Background: the left flank of a delivery van has an opening panel, behind which the battery slides out. Two ribs behind the panel carry hinge and latches; you design the skin.

- Heights are from the road, lengths from the panel's middle.
- Fixed panels begin at ±434 mm. The skin must continue their surface: 472 mm from the van's centre line up to 240 mm high, 480 at 370, 486 at 480 and 496 at the shoulder, 660 mm high. There they turn inward over a 16 mm radius into a ledge that rises inward by 3°. Their lower edge is 180 mm high.
- The ribs are bonded inside, 352 to 360 mm from the middle. Each turns on a screw with a shoulder 6 mm long, in a 5 mm lug of the steel frame that stands 0.5 mm outside the rib.
- A flat scanner sits outside: M5 screws at ±40 mm, 327 high; an M8 plug, fitted from behind, at 323 high.
- Two hoods round it take 4.8 mm screws from behind at ±80 mm, 325 and 260 high.
- Sun, hosing, knocks; 40 K of warming.
- No tool above $10,000; 300 a year.

A large, gently curved skin at 300 a year, with a cheap tool, points to vacuum forming. ASA keeps its colour in the sun and takes knocks without denting. The skin is 3 mm thick; the bonded ribs give it stiffness.

It is 860 mm long, which leaves 4 mm to the panel at each end. Over 40 K it grows 860 x 0.00009 x 40 = 3.1 mm, half at each end. A neighbour that grows as much still leaves about 1 mm.

The hinge has to allow this growth too. The skin carries each rib 360 x 0.00009 x 40 = 1.3 mm outward; a lug 0.5 mm away stops it 0.8 mm short, and the skin bulges between the ribs. I therefore ask the frame's designer to set each lug 1.5 mm from its rib, on a screw with a shoulder 8 mm long instead of 6. That gives 1.5 mm on both sides of the 5 mm lug, so the rib can also draw inward in the cold. Only then does the skin keep its shape, so the frame must not be welded with the lugs still at 0.5 mm. Before the skin warms, it can then sit 1.5 mm off the middle, with end gaps of 2.5 and 5.5 mm; over the 40 K the lugs push it back to within 0.2 mm, which leaves at least 0.7 mm to a neighbour that grows as much.

At the top the skin turns inward over a 16 mm radius into a short ledge. This stiffens the free edge and closes the view into the bay. The ledge falls outward by 3°, so the part leaves its tool without a side core.

All holes are drilled after forming: 22.25 mm to pass the plug with its nut, two of 5.5 mm for the scanner and four of 5.5 mm for the hoods.

The model, in CadQuery:

```python
"""Hatch."""

import math
import cadquery as cq

WIDTH = 1000
WALL, DRAFT = 3, 3
SILL_Z, SHOULDER_Z, SHOULDER_R = 180, 665, 16
SEAM_Y = 400  # from the van's centre line; the ledge's slope, carried on inward, is SHOULDER_Z high here
HATCH_HALF, HATCH_RIM_Y = 430, 468
FLARE_X, WAIST_X = 530, 445
FLARE_R = 150
BODY_ROWS = [(140, 28), (240, 28), (370, 20), (480, 14), (700, 2)]  # height, tuck of the waist
HOOD_Z = 305
HOOD_H = 55
HOOD_SLOT = 25  # a second hood, turned over, closes the pod under the lidar's window
HOOD_SCREW = (20, 80)
BARREL_HOLE = 22.25
TAPPING_CLEAR = 5.5
CLEAR = {5: 5.5}
FAR = 2000


def body_plan(row, inset):
    """The left side's outline seen from above: the straight waist and the bends where it starts to flare."""
    z, tuck = row
    angle = math.atan2(tuck, FLARE_X - WAIST_X)
    bend_x = WAIST_X - FLARE_R * math.tan(angle / 2)
    y = tuck - WIDTH / 2 + inset
    radius = FLARE_R + inset

    def bend(turn):
        return bend_x + radius * math.sin(turn), y - radius * (1 - math.cos(turn))

    (mid_x, mid_y), (end_x, end_y) = bend(angle / 2), bend(angle)
    return (
        cq.Workplane("XY", origin=(0, 0, z))
        .moveTo(-end_x, end_y)
        .threePointArc((-mid_x, mid_y), (-bend_x, y))
        .lineTo(bend_x, y)
        .threePointArc((mid_x, mid_y), (end_x, end_y))
        .lineTo(FLARE_X, -SEAM_Y)
        .lineTo(-FLARE_X, -SEAM_Y)
        .close()
        .val()
    )


def lower_body(inset):
    """The left side of the lower body, inset from its outer skin, with its shoulder."""
    slope = math.tan(math.radians(DRAFT))
    top = SHOULDER_Z - inset / math.cos(math.radians(DRAFT))
    # the top falls outward by the draft
    under_ledge = (
        cq.Workplane("YZ")
        .polyline([(0, 0), (0, top + SEAM_Y * slope), (-FAR, top - (FAR - SEAM_Y) * slope), (-FAR, 0)])
        .close()
        .extrude(HATCH_HALF + 5, both=True)
    )
    side = cq.Solid.makeLoft([body_plan(row, inset) for row in BODY_ROWS], True)
    return (
        cq.Workplane(obj=side)
        .clean()
        .intersect(under_ledge)
        .faces(">Z")
        .edges("<Y")
        .fillet(SHOULDER_R - inset)
    )


def skin_y(z):
    """Where the waist's outer skin is at that height."""
    for (low, tuck), (high, next_tuck) in zip(BODY_ROWS, BODY_ROWS[1:]):
        if low <= z <= high:
            return tuck + (next_tuck - tuck) * (z - low) / (high - low) - WIDTH / 2


SIDE_LIDAR_SCREWS, SIDE_LIDAR_PLUG = [(22, -40), (22, 40)], (18, 0)

# the lidar's seat on the skin: z points out of it and x upward
rise = cq.Vector(0, skin_y(HOOD_Z + 1) - skin_y(HOOD_Z), 1)
seat = cq.Plane(
    origin=(0, skin_y(HOOD_Z), HOOD_Z),
    xDir=rise,
    normal=cq.Vector(1, 0, 0).cross(rise),
)

# The upper hood, and the lower one, which is turned over.
lip_z = HOOD_Z - HOOD_SLOT
fall = cq.Vector(0, skin_y(lip_z - HOOD_H) - skin_y(lip_z), -HOOD_H).normalized()
lower_screw = (lip_z + HOOD_SCREW[0] * fall.z - HOOD_Z) * rise.Length
hood_screws = [(x, k * HOOD_SCREW[1]) for x in (HOOD_SCREW[0], lower_screw) for k in (-1, 1)]

hatch_block = cq.Workplane("XY").box(
    2 * HATCH_HALF, FAR - HATCH_RIM_Y, FAR - SILL_Z, centered=(True, False, False)
).translate((0, -FAR, SILL_Z))

panel = lower_body(0).intersect(hatch_block).cut(lower_body(WALL))

for diameter, points in (
    (BARREL_HOLE, [SIDE_LIDAR_PLUG]),
    (CLEAR[5], SIDE_LIDAR_SCREWS),
    (TAPPING_CLEAR, hood_screws),
):
    pins = (
        cq.Workplane(seat)
        .workplane(offset=-3 * WALL)
        .pushPoints(points)
        .circle(diameter / 2)
        .extrude(5 * WALL)
    )
    panel = panel.cut(pins)

result = panel
```
